One cover forms a driverless pallet truck's face. From the truck's middle (x), flat front (y) and floor (z): corner covers begin at x ±358.5. Batteries and vents stand at y 34, beyond x ±111, and must stay visible above z 385. Two ribs at x ±64 end in a curve of radius 224 about y 227, z 740, each with an M5 thread 24° up it. The mast is 180 wide, with its front at y 233. The bumper lies in front up to z 113; within x ±184 it rises from 125 to 153, which it reaches at ±146. Its M6 screws at x ±342 and ±398, z 100, go into a steel sill at y 3. A sensor insert fills y 0 to 3 below z 135 within x ±165, its top corners cut at 45°. Scanner beams pass at z 118 beyond x ±195 and need 5 mm each way. Five 22 mm controls sit at (y, z) 46, 877; 103, 932; and three at 161, 979, spaced 55. Indoors, 200 a year.

The cover is almost a metre high, and 200 a year do not pay for an injection mould that size. It is vacuum-formed from ABS over a raised tool, 3 mm thick, trimmed and grooved on a router, drilled in a jig and painted.

Its shape is an upside-down T. The wide foot ends at x ±357.5, and behind the bumper at ±407 for the outer screws. The stem is 160 mm wide with a 30 mm bevel on each side, so it stops at x ±110 beside the vents. The bevels fall back 28 mm, just ahead of the batteries at y 34, and their slope lets the part off the tool.

Upward the stem bends back on a radius of 227 mm, which lays it on the ribs, and then runs straight to the mast at z 1035. That slope presents the controls to a standing person. A slot from z 112 to 125 lets the beams through. Two screws at the ribs and the four bumper screws hold the cover.

The part in CadQuery (millimetres):

```python
"""Front cover."""

import math
import cadquery as cq

SKIN_T = 1.5
COVER_T = 3
CLEAR = {3: 3.4, 3.5: 3.9, 4: 4.5, 4.2: 4.6, 5: 5.5, 6: 6.6, 8: 9, 10: 11, 12: 13.5}  # holes for screws
SEAM = 0.5  # from each cover's edge to the middle of the gap between them
WALL_Y = 305
WALL_T = 12
RIB_X = 64
SEAM_X, LIP_Z, LIP_R = 358, 353, 52
NECK, TAPER = 80, 0.1  # half the width of the face, which grows toward the mast
ARCH_Z, ARCH_R, ARCH_A, TOWER_TOP = 740, 227, 51, 1035
BEVEL_W, BEVEL_D, ARCH_BEVEL_D, TOP_BEVEL_D = 30, 28, 38, 46
BLEND, SPARE = 6, 1.5  # reach of the creases' blends; skins are drawn this much past their trim
COVER_FOOT, COVER_TAB = 90, (407, 112)  # behind the bumper, under the scanners' beams
GROOVE_X, GROOVE_W = 140, 1.5  # the seam line under the lip
TOWER_POST = 30
COVER_SCREW_A = 24
STOP_A, LAMP_RUN, BUTTON_RUN, BUTTON_PITCH, BUTTON_HOLE = 37, 24, 99, 55, 22.5
TOWER_END = WALL_Y + WALL_T + TOWER_POST + SKIN_T
BUMPER_TOP = 125
NOSE_TOP = 153
NOSE_HALF = 146
BUMPER_SCREWS = (342, 398)
BUMPER_SCREW_Z = 100
COVER_SLIT_X = 192
MAST_W = 180
UP = (0, 0, 1)
RIGHT = (1, 0, 0)
LEFT = (-1, 0, 0)


def sin(angle):
    return math.sin(math.radians(angle))


def cos(angle):
    return math.cos(math.radians(angle))


def turns(points):
    """The way of each span of a polyline, and its turn to the left at each point."""
    ways = [(cq.Vector(*b) - cq.Vector(*a)).normalized() for a, b in zip(points, points[1:])]
    return ways, [0, *(math.atan2(a.cross(b).z, a.dot(b)) for a, b in zip(ways, ways[1:])), 0]


def inset(points, depth):
    """The polyline moved to its left."""
    ways, angles = turns(points)
    return [cq.Vector(*p) + (cq.Vector(-w.y, w.x) - w * math.tan(a / 2)) * depth for p, w, a in zip(points, [ways[0], *ways], angles)]


def blended(points, depth):
    """The ends of a polyline at a depth under it, and between them the start, corner and end of each crease's blend."""
    ways, angles = turns(points)
    moved = inset(points, depth)
    spots = [moved[0]]
    for k in range(1, len(points) - 1):
        reach = BLEND - depth * math.tan(angles[k] / 2)
        spots += [moved[k] - ways[k - 1] * reach, moved[k], moved[k] + ways[k] * reach]
    return [(p.x, p.y) for p in [*spots, moved[-1]]]


def wall(plane, points):
    """Section of a formed cover."""
    near, far = blended(points, 0), blended(points, COVER_T)[::-1]
    section = cq.Workplane(plane).moveTo(*near[0])
    for spots in (near, far):
        if spots is far:
            section = section.lineTo(*far[0])
        for k in range(1, len(spots) - 1, 3):
            section = section.lineTo(*spots[k]).bezier(spots[k:k + 3])
        section = section.lineTo(*spots[-1])
    return section.close()


RAMP = (TOWER_TOP - ARCH_Z - ARCH_R * sin(ARCH_A)) / cos(ARCH_A)  # the straight run from the arch to the mast


def tower_plane(angle, ramp=0):
    """Square to the tower's face, so far round the arch and up the ramp; its y points inward."""
    y, z = ARCH_R * (1 - cos(angle)) + ramp * sin(angle), ARCH_Z + ARCH_R * sin(angle) + ramp * cos(angle)
    return cq.Plane((0, y, z), RIGHT, (0, sin(angle), cos(angle)))


def on_tower(angle, ramp, x, lift):
    """A plane over the tower's face whose z points outward."""
    plane = tower_plane(angle, ramp)
    return cq.Plane(plane.toWorldCoords((x, -lift)), RIGHT, plane.yDir * -1)


def bevel_depth(angle, ramp=0):
    return BEVEL_D + (ARCH_BEVEL_D - BEVEL_D) * angle / ARCH_A + (TOP_BEVEL_D - ARCH_BEVEL_D) * ramp / RAMP


def tower_rim(angle, ramp=0):
    """A point of the bevel's outer edge, seen from the front."""
    plane = tower_plane(angle, ramp)
    rim = plane.toWorldCoords((NECK + TAPER * plane.origin.y + BEVEL_W, bevel_depth(angle, ramp)))
    return rim.x, rim.z


FORM_HALF, FORM_FOOT, FORM_RUN_OUT = SEAM_X + 65, 50, 140


def front_skin():
    """The front cover before it is trimmed."""
    w, lead = SPARE * BEVEL_W, 2 * BLEND
    turn_x, turn_z = NECK + LIP_R, LIP_Z + LIP_R

    def across(angle, ramp=0):
        plane, d = tower_plane(angle, ramp), SPARE * bevel_depth(angle, ramp)
        c = NECK + TAPER * plane.origin.y
        return wall(plane, [(-c - w, d), (-c, 0), (c, 0), (c + w, d)]).val()

    band = [(-lead, 0), (0, 0), (w, SPARE * BEVEL_D)]
    upright = cq.Plane((NECK, 0, turn_z), RIGHT, UP)
    face = (
        cq.Workplane("XZ")
        .moveTo(0, FORM_FOOT)
        .lineTo(FORM_HALF, FORM_FOOT)
        .lineTo(FORM_HALF, LIP_Z - lead)
        .lineTo(turn_x, LIP_Z - lead)
        .tangentArcPoint((NECK - lead, turn_z), relative=False)
        .lineTo(NECK - lead, ARCH_Z)
        .lineTo(0, ARCH_Z)
        .close()
        .extrude(-COVER_T)
    )
    return (
        wall(upright, band).extrude(ARCH_Z - turn_z)
        .union(wall(upright, band).revolve(90, (LIP_R, 0), (LIP_R, -1)))
        .union(wall(cq.Plane((turn_x, 0, LIP_Z), UP, LEFT), band).extrude(turn_x - FORM_HALF))
        .union(face)
        .mirror("YZ", union=True)
        .union(cq.Workplane(obj=cq.Solid.makeLoft([across(ARCH_A * k / 6) for k in range(7)])))
        .union(cq.Workplane(obj=cq.Solid.makeLoft([across(ARCH_A, ramp) for ramp in (0, RAMP + FORM_RUN_OUT)], True)))
    )


ROUTER_R = 6  # inside corners of the trimmed covers


def front_trim():
    """All that lies within the front cover's edge, seen from the front."""
    seam, notch, top, nose = SEAM_X - SEAM, MAST_W / 2 + 8, NECK + TAPER * tower_plane(ARCH_A, RAMP).origin.y, NOSE_TOP - 15
    right = (
        cq.Workplane("XZ", origin=(0, TOWER_END, 0))
        .moveTo(0, nose)
        .lineTo(NOSE_HALF, nose)
        .lineTo(NOSE_HALF + nose - COVER_FOOT, COVER_FOOT)
        .lineTo(COVER_TAB[0], COVER_FOOT)
        .lineTo(*COVER_TAB)
        .lineTo(COVER_SLIT_X, COVER_TAB[1])
        .lineTo(COVER_SLIT_X, BUMPER_TOP)
        .lineTo(seam, BUMPER_TOP)
        .lineTo(seam, LIP_Z + BEVEL_W)
        .lineTo(NECK + BEVEL_W, LIP_Z + BEVEL_W)
        .lineTo(*tower_rim(0))
        .threePointArc(tower_rim(ARCH_A / 2), tower_rim(ARCH_A))
        .lineTo(*tower_rim(ARCH_A, RAMP))
        .lineTo(top, TOWER_TOP)
        .lineTo(notch + 3, TOWER_TOP)
        .lineTo(notch - 5, TOWER_TOP - 4)
        .lineTo(0, TOWER_TOP - 4)
        .close()
        .extrude(2 * TOWER_END)
    )
    for x, z, r in (
        (NOSE_HALF, nose, 10),
        (COVER_SLIT_X, COVER_TAB[1], ROUTER_R),
        (COVER_SLIT_X, BUMPER_TOP, ROUTER_R),
        (NECK + BEVEL_W, LIP_Z + BEVEL_W, LIP_R - BEVEL_W),
        (notch - 5, TOWER_TOP - 4, ROUTER_R),
    ):
        right = right.edges(cq.selectors.NearestToPointSelector((x, 0, z))).fillet(r)
    return right.mirror("YZ", union=True)


CONTROLS = [(STOP_A, 0, 0), (ARCH_A, LAMP_RUN, 0), *((ARCH_A, BUTTON_RUN, k * BUTTON_PITCH) for k in (-1, 0, 1))]  # stop, lamp, key switch, reset, start
GROOVE_Z = LIP_Z - BLEND - GROOVE_W
BUMPER_HOLES = [(side * x, BUMPER_SCREW_Z) for side in (1, -1) for x in BUMPER_SCREWS]

cover = front_skin().intersect(front_trim())
for control in CONTROLS:
    cover = cover.cut(cq.Workplane(on_tower(*control, COVER_T)).circle(BUTTON_HOLE / 2).extrude(-3 * COVER_T))
for x in (RIB_X, -RIB_X):
    cover = cover.cut(cq.Workplane(on_tower(COVER_SCREW_A, 0, x, COVER_T)).circle(CLEAR[5] / 2).extrude(-3 * COVER_T))
cover = cover.cut(cq.Workplane("XZ").pushPoints(BUMPER_HOLES).circle(CLEAR[6] / 2).extrude(-COVER_T))

r = GROOVE_W / 2
groove = (
    cq.Workplane("XY", origin=(0, 0, GROOVE_Z))
    .moveTo(SEAM_X, 0)
    .lineTo(GROOVE_X - r, 0)
    .threePointArc((GROOVE_X - r * cos(45), -r * sin(45)), (GROOVE_X, -r))
    .lineTo(SEAM_X, -r)
    .close()
    .revolve(360, (0, 0), (1, 0))
)
cover = cover.cut(groove).cut(groove.mirror("YZ"))

result = cover
```
